- Second wheel of a spur pair between a servo motor and a wheel reducer, in a mobile carrier. The pair reduces speed 1.5 times.
- Mating pinion: 30 teeth, module 2, 20° pressure angle, 20 mm wide, case-hardened. Centre distance 75 mm.
- Reducer shaft: Ø16 with a key 5 mm wide, standing 2 mm proud and 16 mm long. A Ø24 shoulder stops the part; the shaft ends 20 mm beyond it.
- Room: Ø98, with 2 mm free at either face.
- Peak torque 10.3 Nm, both ways; up to 2,000 rpm.
- Packed with grease in a closed case, for years without attention.
- 400 a year.

The ratio and the pinion's 30 teeth call for 45 teeth of module 2. The tip diameter is 94 mm, which leaves 2 mm all round in the case.

**Load.** At a 45 mm pitch radius, 10.3 Nm is 229 N. Spread over a 20 mm face, the tooth root sees about 229 / (20 × 2 × 0.4) = 14 MPa. Strength is no problem. Wear against a hard pinion is, so the gear is 16MnCr5, hobbed and then case-hardened.

**Bore.** It is 16.02 mm, a close sliding fit, with a broached keyway 0.3 mm deeper than the key needs. The key's round ends don't bear, which leaves 11 mm of its length. Its flank carries 10.3 Nm / 8 mm = 1.3 kN on 11 × 2 mm, or 59 MPa, which is still light for steel.

**Shape.** A plain disc as wide as the pinion fills the shaft's length, so there is no room for a hub or a nut. Retaining compound holds it against the shoulder. A chamfer at one end of the bore leads it onto the shaft.

The part in CadQuery (millimetres):

```python
"""Gear."""

from math import acos, cos, pi, radians, sin, tan
import cadquery as cq

GEAR_MODULE = 2
GEAR_TEETH = 45
GEAR_W = 20
BACKLASH = 0.1
GEAR_FIT = 0.02
REDUCER_SHAFT = 16
LEAD_IN = 0.5

KEYS = {14: (5, 2), 16: (5, 2), 18: (6, 2.5), 19: (6, 2.5)}  # DIN 6885 A: width, and height over the shaft
KEY_ROOM = 0.3


def gear_outline(teeth):
    """Involute teeth of 20 degrees, the first on +X."""
    pitch = GEAR_MODULE * teeth / 2
    base, tip, root = pitch * cos(radians(20)), pitch + GEAR_MODULE, pitch - 1.25 * GEAR_MODULE
    involute = lambda angle: tan(angle) - angle
    half = lambda r: (pi * GEAR_MODULE / 2 - BACKLASH) / (2 * pitch) + involute(radians(20)) - involute(acos(min(1, base / r)))
    at = lambda r, angle: (r * cos(angle), r * sin(angle))
    step, start, blend = 2 * pi / teeth, max(base, root + 0.4 * GEAR_MODULE), 0.12 * GEAR_MODULE / root
    foot = half(start) + blend
    outline = cq.Workplane("XY").moveTo(*at(root, -foot))
    for k in range(teeth):
        a = k * step
        outline = (
            outline.lineTo(*at(start, a - half(start)))
            .threePointArc(at(pitch, a - half(pitch)), at(tip, a - half(tip)))
            .threePointArc(at(tip, a), at(tip, a + half(tip)))
            .threePointArc(at(pitch, a + half(pitch)), at(start, a + half(start)))
            .lineTo(*at(root, a + foot))
        )
        if k < teeth - 1:
            outline = outline.lineTo(*at(root, a + step - foot))
    return outline.close()


bore = REDUCER_SHAFT + GEAR_FIT
key_width, key_proud = KEYS[REDUCER_SHAFT]

keyway = (
    cq.Workplane("XY")
    .center(REDUCER_SHAFT / 2, 0)
    .rect(2 * (key_proud + KEY_ROOM), key_width)
    .extrude(GEAR_W)
)

result = (
    gear_outline(GEAR_TEETH)
    .extrude(GEAR_W)
    # A fitting bore with its lead-in.
    .faces(">Z")
    .workplane(origin=(0, 0, GEAR_W))
    .cskHole(bore, bore + 2 * LEAD_IN, 90)
    .cut(keyway)
)
```
